Two 12 x 24 x 6 mm ball bearings in a drone motor stand with 13.5 mm between their facing sides, and this piece backs the upper inner ring while a 12 mm shaft is pressed through both, with the lower inner ring on an anvil; allow 2 kN. The inner rings are 15.8 mm outside, and a fixed spacer with a 21 mm bore already lies between the outer rings. It goes in before the shaft, whose end has a 0.5 mm chamfer, and afterwards turns with it at up to 4,800 rpm; 1,800 are needed a year.

If nothing joined the inner rings, the pressing force would pass through the balls and dent their tracks. A plain sleeve 13.5 mm long carries it from ring to ring. At 15 mm outside it stays within the inner rings' faces and touches neither seal nor outer ring. With a 12.1 mm bore it has 62 mm², so 2 kN gives 32 MPa, and 6061 aluminium is enough.

Before the shaft arrives, a plain sleeve could slip 3 mm off centre and block it. A rib of 20.4 mm in the middle prevents that: in the 21 mm bore around it the sleeve can shift only 0.3 mm, which the shaft's chamfer picks up. The rib is just 2.5 mm long, and once the shaft centres the sleeve it runs clear.

It is turned from bar in one setting, so both ends are parallel.

CAD program (build123d, mm):

```python
"""Shaft spacer. Backs the upper inner ring while the shaft is pressed in; until then its rib centres it in the outer spacer."""

from build123d import *

SHAFT_ROOM = 21
SPIGOT_Z = 18.5
BEARING_BORE = 12
BEARING_W = 6
BEARING_Z = (SPIGOT_Z, 38)


def level(z, facing=1):
    """A plane at height z that faces up or down; its y is mirrored if it faces down."""
    return Plane((0, 0, z), x_dir=(1, 0, 0), z_dir=(0, 0, facing))


def circles(plane, spots, d):
    with BuildSketch(plane) as sketch:
        with Locations(*spots):
            Circle(d / 2)
    return sketch.sketch


def boss(plane, d, height, spots=((0, 0),), taper=0):
    extrude(circles(plane, spots, d), amount=height, taper=taper)


def pierce(plane, d, spots=((0, 0),), reach=60):
    extrude(circles(plane, spots, d), amount=reach, both=True, mode=Mode.SUBTRACT)


SPACER_LENGTH = BEARING_Z[1] - BEARING_Z[0] - BEARING_W
SHAFT_SPACER_BORE, SHAFT_SPACER_D, SHAFT_SPACER_RIB, SHAFT_SPACER_NECK = BEARING_BORE + 0.1, 15, SHAFT_ROOM - 0.6, 5.5

with BuildPart() as spacer:
    boss(Plane.XY, SHAFT_SPACER_D, SPACER_LENGTH)
    boss(level(SHAFT_SPACER_NECK), SHAFT_SPACER_RIB, SPACER_LENGTH - 2 * SHAFT_SPACER_NECK)
    pierce(Plane.XY, SHAFT_SPACER_BORE)

result = spacer.part
```
